This link turns on a robot's upright axis and carries the level shoulder axis with two motors; with x forward, y left and z above the foot, the reducer below it has its face at z 285, a 168 mm spigot and eight M8 threads at radius 97, and a 148 mm gear reaches z 306 round a 50 mm cable tube with a 65 x 8 seal. One motor stands at (0, -92), z 359, its 44 mm pinion reaching z 291; the shoulder axis lies at x 150, z 450, with a motor face at y 25 and a reducer face at y 51 (156 spigot, twelve M8 on 176), and both motors have 110 pilots and four M8 on 145. Cable clamps need threads at z 344 to 350, shoulder stops a buffer at (116.5, 306), y 62, and a lug reaching y 70, and the upright axis's stop an M12 thread from below at (142, 0), z 285; peaks are 980 N m upright and 1,000 N m level, for 400 a year.

Two motor seats at right angles, a grease chamber and a cable way call for a casting. Iron suits it: the link only turns about its own axis, so stiffness is worth more than low mass. It is sand-cast in a core pack and milled from four sides.

The gear chamber is bored from below, 154 mm across, which leaves 3 mm round the gear and a 12 mm roof. A 56 mm pit, bored from the motor's side, breaks into it, so pinion and gear meet in one grease room.

The shoulder cheek is 26 mm thick between its two milled faces. At its foot, where it leaves the table at z 324, it is about 143 mm wide and 25 mm thick, and 1,000 N m gives roughly 12 MPa. A cup round the shoulder motor, with a wall of about 9 mm, stiffens it. The lug is cast on, the buffer's seat is milled into the flank, and the cable clamps stand on flat pads.

The model, in FreeCAD:

```python
"""Turret."""

import math
import FreeCAD as App
import Part
from FreeCAD import Vector


def polar(radius, angle, centre=(0, 0)):
    return (centre[0] + radius * math.cos(math.radians(angle)), centre[1] + radius * math.sin(math.radians(angle)))


def circle_of(count, pcd, start=0, centre=(0, 0)):
    return [polar(pcd / 2, start + 360 * k / count, centre) for k in range(count)]


def around(centre, spots):
    return [(centre[0] + u, centre[1] + v) for u, v in spots]


def both_sides(*spots):
    return [(u, side * v) for u, v in spots for side in (1, -1)]


def bearing_of(a, b):
    """The direction from a to b, in degrees."""
    return math.degrees(math.atan2(b[1] - a[1], b[0] - a[0]))


SHOULDER = (150, 450)  # the shoulder axis, J2: out from the upright axis, J1, and above the foot
LEAD = 0.5  # lead-in chamfer
MARK = dict(d=3, deep=2)  # witness dots: two of them line up when an axis is at zero
PITCH = {2.5: 0.45, 3: 0.5, 4: 0.7, 5: 0.8, 6: 1, 8: 1.25, 10: 1.5, 12: 1.75, 16: 2}
CLEAR = {2.5: 2.9, 3: 3.4, 4: 4.5, 5: 5.5, 6: 6.6, 8: 9, 10: 11, 16: 18}
SINK = {3: 6.5, 4: 8, 5: 9.5, 6: 11, 8: 15, 10: 18, 12: 20}
RV1 = dict(top=285, spigot=168)
RV1_TOP = [polar(97, a) for a in (58, 90, 135, 180, 215, 247.5, 292.5, 325)]
J1_GEARS = dict(module=2, pinion=20, wheel=72)
TUBE = dict(d=50, seal=(50, 65, 8))
J1_MOTOR = (0, -J1_GEARS["module"] * (J1_GEARS["pinion"] + J1_GEARS["wheel"]) / 2)
TABLE = dict(r=110, top=324, lobe=47, nose=166, seat=314, chamber=(154, 312), well=(96, 326), pit=(56, 288.5))
PEDESTAL = dict(r=57, top=350, pad=(345, 359))
CHEEK = dict(r=105, cup=95, rim=-8, flare=-33, knee=395, lip=470, floor=23, motor=25, back=48, face=51, spot=178, bore=46, plug=(SHOULDER[0] + 72, SHOULDER[1]))
TURRET_PLUG, TURRET_STOP = (-136.5, 310), (142, 0)
TURRET_SADDLE, SADDLE_POST = (-22, 75), 344
TURRET_CLAMP = dict(x=42, ears=16)
TURRET_CLAMPS = [(side * TURRET_CLAMP["x"], 0) for side in (-1, 1)]  # the J1 and the J2 motor's cables twist between the base and these
TURRET_CLAMP_SCREWS = both_sides(*((x, TURRET_CLAMP["ears"]) for x, _ in TURRET_CLAMPS))
J2_STOPS = dict(lug=[(20, 381, 10), (52, 345, 8), (46, 395, 12)], front=(116.5, 306), seat=62)  # the arm's buffer meets the lug, and its hub a second buffer, 2 past each end of J2's travel
J2_INDEX = dict(wide=22, y=(10, 48), top=558, mark=(SHOULDER[0], 42))
LARGE = dict(side=130, plate_corner=9, pilot=110, pcd=145, bolt=8)
MOTOR = dict(pilot=5)
RV2 = dict(spigot=156, bolts=circle_of(12, 176, 15), bolt=8)
RV = dict(spigot=5)
ARM = dict(inner=86, pad=73)
BUFFER = dict(d=28, bolt=12, thread=23)  # a rubber bush round a steel sleeve and the head of its bolt
SADDLE = dict(ears=31, wide=16)  # squeezes the bundle of 20

WAYS = {"+y": Vector(0, 1, 0), "-y": Vector(0, -1, 0), "+z": Vector(0, 0, 1), "-z": Vector(0, 0, -1)}


def across(axis, level, u, v):
    """A point on the plane across an axis: its (u, v) are (x, z) or (x, y)."""
    return Vector(u, level, v) if axis == "y" else Vector(u, v, level)


def oblong(u0, u1, v0, v1, radius):
    """The corner circles of a rounded rectangle."""
    r = radius
    return [(u0 + r, v0 + r, r), (u1 - r, v0 + r, r), (u1 - r, v1 - r, r), (u0 + r, v1 - r, r)]


def centred(wide, high, radius, centre):
    u, v = centre
    return oblong(u - wide / 2, u + wide / 2, v - high / 2, v + high / 2, radius)


def octagon(side, corner, radius, centre):
    """The corner circles of a rounded square with its corners cut off."""
    a = side / 2 - radius
    b = side / 2 - corner - radius * (math.sqrt(2) - 1)
    corners = [(a, -b), (a, b), (b, a), (-b, a), (-a, b), (-a, -b), (-b, -a), (b, -a)]
    return [(u, v, radius) for u, v in around(centre, corners)]


def belt(circles, axis, level):
    """The taut outline round circles (u, v, radius), taken anticlockwise."""
    pairs = list(zip(circles, circles[1:] + circles[:1]))
    leaves = [bearing_of(a, b) - math.degrees(math.acos((a[2] - b[2]) / math.dist(a[:2], b[:2]))) for a, b in pairs]
    edges = []
    for (a, b), came, goes in zip(pairs, leaves[-1:] + leaves[:-1], leaves):
        turn = (goes - came) % 360
        start, middle, end = (across(axis, level, *polar(a[2], came + turn * t, a)) for t in (0, 0.5, 1))
        edges.append(Part.Arc(start, middle, end).toShape())
        edges.append(Part.LineSegment(end, across(axis, level, *polar(b[2], goes, b))).toShape())
    return Part.Wire(edges)


def prism(circles, axis, start, end, draft, edge=0):
    """A belt drawn from one level to another, narrowing by the draft, its far edge rounded."""
    inset = abs(end - start) * math.tan(math.radians(draft))
    narrowed = [(u, v, r - inset) for u, v, r in circles]
    solid = Part.makeLoft([belt(circles, axis, start), belt(narrowed, axis, end)], True, True)
    if edge:
        k = "xyz".index(axis)
        solid = solid.makeFillet(edge, [e for e in solid.Edges if abs(e.CenterOfMass[k] - end) < 1e-3])
    return solid


def on(way, level, spots=((0, 0),)):
    """Places on a face that looks this way; their z points out of the metal."""
    turn = App.Rotation(Vector(0, 0, 1), WAYS[way])
    return [App.Placement(across(way[1], level, *spot), turn) for spot in spots]


def spun(outline):
    """An outline of (radius, z), turned about z."""
    points = [Vector(0, -p[0], p[1]) for p, q in zip(outline, outline[1:] + outline[:1]) if math.dist(p, q) > 1e-6]
    return Part.Face(Part.makePolygon(points + points[:1])).revolve(Vector(0, 0, 0), Vector(0, 0, 1), 360)


def bore(places, *steps, lead=0, clear=0):
    """Holes from steps (diameter, depth at its end); lead chamfers each mouth, clear cuts so far above the face."""
    outline = [(0, clear), (steps[0][0] / 2 + lead, clear)]
    for k, ((d, end), begin) in enumerate(zip(steps, [0] + [z for _, z in steps])):
        mouth = lead if k == 0 or (k < len(steps) - 1 and steps[k - 1][0] - d > 4 * lead and end - begin > 4 * lead) else 0
        outline += [(d / 2 + mouth, -begin), (d / 2, -begin - mouth), (d / 2, -end)]
    cutter = spun(outline + [(0, -steps[-1][1])])
    return [cutter.transformed(place.toMatrix()) for place in places]


def tap(places, m, depth):
    """Blind tapped holes, drilled two pitches deeper."""
    pitch = PITCH[m]
    return bore(places, (m, depth), (m - pitch, depth + 2 * pitch))


def sink(places, m, seat, through, clear=0):
    """Counterbored holes for socket screws."""
    return bore(places, (SINK[m], seat), (CLEAR[m], through), clear=clear)


def mark(places):
    return bore(places, (MARK["d"], MARK["deep"]), clear=1)


def disc(d, centre, start, end):
    """A round prism along y."""
    return Part.makeCylinder(d / 2, end - start, across("y", start, *centre), Vector(0, 1, 0))


def cheek_flank():
    """What is cut away beside the cheek, with a bend of radius 150 at the knee."""
    low, radius = RV1["top"], 150
    knee, foot = Vector(0, CHEEK["rim"], CHEEK["knee"]), Vector(0, CHEEK["flare"], low)
    up, down = Vector(0, 0, 1), (foot - knee).normalize()
    half = up.getAngle(down) / 2
    begin = knee + up * (radius / math.tan(half))
    middle = knee + (up + down).normalize() * (radius / math.sin(half) - radius)
    end = knee + down * (radius / math.tan(half))
    bend = Part.Arc(begin, middle, end).toShape()
    rest = Part.makePolygon([end, foot, Vector(0, -60, low), Vector(0, -60, 600), Vector(0, CHEEK["rim"], 600), begin])
    return Part.Face(Part.Wire([bend] + rest.Edges)).extrude(Vector(300, 0, 0))


def turret_casting():
    low = RV1["top"]
    cheek = prism([(*SHOULDER, CHEEK["r"]), (62, low + 13, 12), (160, low + 13, 12)], "y", CHEEK["back"], CHEEK["flare"] - 1, draft=1)
    cheek = cheek.cut(cheek_flank())
    cheek = cheek.cut(prism([(*SHOULDER, CHEEK["cup"] + 1), (20, 378, 10), (20, TABLE["top"] + 13, 12), (156, TABLE["top"] + 21, 20)], "y", CHEEK["flare"] - 2, CHEEK["floor"], draft=1, edge=4))
    cheek = cheek.cut(prism(oblong(30, 70, CHEEK["lip"] - 40, CHEEK["lip"], 3), "y", CHEEK["flare"] - 2, CHEEK["floor"], draft=1))  # the rim ends blunt, so that it fills

    casting = prism([(0, 0, TABLE["r"]), (*J1_MOTOR, TABLE["lobe"]), (TABLE["nose"] - 8, CHEEK["flare"] + 10, 8), (TABLE["nose"] - 8, CHEEK["back"] - 9, 8)], "z", low, TABLE["top"], draft=1.5, edge=3)
    pedestal = [(0, -2, PEDESTAL["r"]), (*J1_MOTOR, PEDESTAL["r"])]
    for part in (
        cheek,
        disc(2 * CHEEK["r"] - 2, SHOULDER, CHEEK["back"] - 1, CHEEK["face"]),
        prism(pedestal, "z", TABLE["top"] + 2, PEDESTAL["top"], draft=1.5, edge=3),
        prism(pedestal, "z", TABLE["top"] + 2, TABLE["top"] - 9, draft=50),
        prism(octagon(LARGE["side"] + 2, LARGE["plate_corner"], 3, J1_MOTOR), "z", PEDESTAL["pad"][1], PEDESTAL["pad"][0], draft=3, edge=2),
        prism(J2_STOPS["lug"], "y", CHEEK["floor"] + 6, ARM["pad"] - 3, draft=2, edge=3),
        prism(oblong(SHOULDER[0] - J2_INDEX["wide"] / 2, SHOULDER[0] + J2_INDEX["wide"] / 2, *J2_INDEX["y"], 3), "z", SHOULDER[1] + CHEEK["r"] - 5, J2_INDEX["top"], draft=3, edge=1),
        prism(centred(SADDLE["ears"] * 2 + 14, SADDLE["wide"] + 1, 5, TURRET_SADDLE), "z", TABLE["top"] - 4, SADDLE_POST, draft=2),
    ):
        casting = casting.fuse(part)
    return casting.removeSplitter()


def front_buffer_seat():
    return disc(BUFFER["d"] + 2, J2_STOPS["front"], J2_STOPS["seat"], ARM["inner"])


def make_turret():
    low, top = RV1["top"], PEDESTAL["pad"][1]
    turret = turret_casting()
    turret = turret.cut(bore(on("-z", low), (RV1["spigot"], 5.5), (TABLE["chamber"][0], TABLE["chamber"][1] - low), (TUBE["seal"][1], TABLE["chamber"][1] - low + TUBE["seal"][2]), (TUBE["d"] + 3, top - low), lead=LEAD))
    turret = turret.cut(bore(on("+z", top, [J1_MOTOR]), (LARGE["pilot"], MOTOR["pilot"] + 1), (TABLE["well"][0], top - TABLE["well"][1]), (TABLE["pit"][0], top - TABLE["pit"][1]), lead=LEAD))
    turret = turret.cut(tap(on("+z", top, circle_of(4, LARGE["pcd"], 45, J1_MOTOR)), LARGE["bolt"], 15))
    turret = turret.cut(sink(on("+z", TABLE["top"], RV1_TOP), 8, TABLE["top"] - TABLE["seat"], TABLE["top"] - low, clear=4))
    turret = turret.cut(tap(on("-z", low, [TURRET_STOP]), 12, 23))
    turret = turret.cut(tap(on("+z", SADDLE_POST, around(TURRET_SADDLE, [(-SADDLE["ears"], 0), (SADDLE["ears"], 0)])), 5, 10))
    turret = turret.cut(tap(on("+z", PEDESTAL["top"], TURRET_CLAMP_SCREWS), 4, 12))
    turret = turret.cut(bore(on("-y", TURRET_PLUG[0], [(0, TURRET_PLUG[1])]), (SINK[8], 0), (8, 22), clear=4))  # J1 grease inlet
    turret = turret.cut(disc(CHEEK["spot"], SHOULDER, CHEEK["floor"] - 3, CHEEK["motor"]))
    turret = turret.cut(bore(on("-y", CHEEK["motor"], [SHOULDER]), (LARGE["pilot"], MOTOR["pilot"] + 1), (CHEEK["bore"], CHEEK["face"]), lead=LEAD))
    turret = turret.cut(tap(on("-y", CHEEK["motor"], circle_of(4, LARGE["pcd"], 45, SHOULDER)), LARGE["bolt"], 15))
    turret = turret.cut(bore(on("+y", CHEEK["face"], [SHOULDER]), (RV2["spigot"], RV["spigot"] + 0.5), lead=LEAD))
    turret = turret.cut(tap(on("+y", CHEEK["face"], around(SHOULDER, RV2["bolts"])), RV2["bolt"], 17))
    turret = turret.cut(bore(on("-y", CHEEK["motor"], [CHEEK["plug"]]), (6, CHEEK["face"] - CHEEK["motor"] - RV["spigot"])))  # J2 grease inlet
    turret = turret.cut(front_buffer_seat())
    turret = turret.cut(tap(on("+y", J2_STOPS["seat"], [J2_STOPS["front"]]), BUFFER["bolt"], BUFFER["thread"]))
    turret = turret.cut(mark(on("+z", J2_INDEX["top"], [J2_INDEX["mark"]])))
    return turret.removeSplitter()


result = make_turret()
Part.show(result)
```
